Please design the pair of legs that pushes a small classroom robot along. A servo with its shaft pointing down swings the pair 20° each way, and up to 46° in a long stride.

Take the shaft's axis at the horn's lower face as datum; the floor is 35.3 mm below.
- Horn: 1.5 mm plate, arms reaching 17 mm left and right, 1 mm holes at 6.5 mm on each. Each hole is moulded open to the arm's front edge by a 1.1 mm slot, which is heat-staked shut once the wire lies in it. A short arm, 4.2 mm wide, runs 8.5 mm fore and aft. Above the plate is a 7 mm hub, and the servo's collar starts 4.2 mm above the datum.
- Feet: rubber, 9 mm high, 7 mm across the sole, taking a 1 mm end 6 mm deep. Their soles are centred 60.5 mm to each side and 32 mm aft, within 10° of upright.

The robot weighs 0.56 N, and one foot may carry all of it. The servo can stall at 0.115 N m against a held foot. A lasting bend is then acceptable if pliers can correct it. 3,000 a year.

The foot is 62.7 mm from the hole in plan, so the robot's weight gives 35 N mm at the root. A 1 mm wire, which suits the holes and the feet, sees 360 MPa there, and half-hard 304 yields at 700 MPa or more. A stall puts 1.7 N on the foot, which asks over 1,000 MPa, and the leg takes a set. Half-hard wire can be bent back.

The pair is one piece from a wire former. A V above the horn bears on its back and short arm. The wire comes down through the holes and lies on the lower face near the arm's end, so the horn holds it from both sides. A finished wire cannot be threaded, so it goes in sideways through the open slots, which are then staked shut on it.

The thighs run level, 45 mm long and swept 45° aft. The shins splay 27° to reach the wide stance. A last bend above each foot brings it to 6° from upright, so the sole stands nearly flat. The bends at the holes have one wire diameter of radius inside.

CAD program (CadQuery, mm):

```python
"""Rear legs. The origin is the brief's datum, but z points down to the floor; y points aft."""

from math import cos, radians, sin, tan
import cadquery as cq

SHAFT_Z = 67  # floor to the shaft of the robot's front servo; the horn's lower face is SERVO_FAR + HORN_FACE below it
SERVO_L = 22.8
SERVO_NEAR = 6.1  # output to the nearer end
SERVO_FAR = SERVO_L - SERVO_NEAR
HORN_FACE = 15
HORN_T = 1.5
HORN_HOLE_FIRST = 4.5
HORN_HOLE_PITCH = 2
WIRE_D = 1
ROOT_R, FOLD_R, KNEE_R = 1.5, 2, 3  # radii on the centre line: one diameter inside at the least
ROOT_X = HORN_HOLE_FIRST + HORN_HOLE_PITCH  # second hole from the middle
FOLD_Y = -7.5  # tip of the V above the horn, forward of the shaft, on the side where the robot's weight presses it against the horn
ANKLE = 0.5  # the last bend, above the foot
REAR_CLINCH = (0.25, 1.8, 1.8, 0.5)
REAR_LEG = (15, 45, 45, 27, 0, 6)
SOLE_D = 7
SOLE_R = 0.4
FOOT_H = 9
FOOT_BORE_DEPTH = 6


def leg_path(leg, clinch, ahead, down, height):
    """Corners of one wire from toe to toe, and their radii. The thigh is swept toward ahead; height is the horn's above the floor."""
    (hip, sweep, thigh, splay, toe_sweep, lean), (fold, behind, arch, touch), down = leg, clinch, cq.Vector(down)
    out, toe_out = (cq.Vector(cos(radians(a)), 0, 0) + cq.Vector(ahead) * sin(radians(a)) for a in (sweep, toe_sweep))
    shin, stem = (down * cos(radians(a)) + toe_out * sin(radians(a)) for a in (splay, lean))
    knee = cq.Vector(hip, 0, WIRE_D / 2) + out * thigh
    sole = (SOLE_D / 2 - SOLE_R) * sin(radians(lean)) + SOLE_R * (1 - cos(radians(lean)))  # the foot stands on its rim
    ankle = knee + shin * ((height - knee.dot(down) - sole - (FOOT_H + ANKLE) * stem.dot(down)) / shin.dot(down))
    toe = ankle + stem * (ANKLE + FOOT_BORE_DEPTH)
    bends = [
        (cq.Vector(ROOT_X, 0, -HORN_T - behind), ROOT_R),
        (cq.Vector(ROOT_X, 0, arch), ROOT_R),
        (cq.Vector(hip, 0, touch), KNEE_R),
        (knee, KNEE_R),
    ]
    if lean != splay:
        bends.append((ankle, FOLD_R))
    half, radii = [corner for corner, _ in bends] + [toe], [radius for _, radius in bends]
    return [cq.Vector(-p.x, p.y, p.z) for p in half[::-1]] + [cq.Vector(0, FOLD_Y, -HORN_T - fold)] + half, radii[::-1] + [FOLD_R] + radii


REAR_PATH = leg_path(REAR_LEG, REAR_CLINCH, (0, 1, 0), (0, 0, 1), SHAFT_Z - SERVO_FAR - HORN_FACE)


def bent_wire(corners, radii):
    edges = []
    at = corners[0]
    for before, corner, after, radius in zip(corners, corners[1:], corners[2:], radii):
        into, onward = (corner - before).normalized(), (after - corner).normalized()
        lead = radius * tan(into.getAngle(onward) / 2)
        start, end = corner - into * lead, corner + onward * lead
        edges.append(cq.Edge.makeLine(at, start))
        edges.append(cq.Edge.makeTangentArc(start, into, end))
        at = end
    edges.append(cq.Edge.makeLine(at, corners[-1]))
    path = cq.Wire.assembleEdges(edges)
    section = cq.Plane(origin=corners[0], normal=corners[1] - corners[0])
    return cq.Workplane(section).circle(WIRE_D / 2).sweep(path)


result = bent_wire(*REAR_PATH)
```
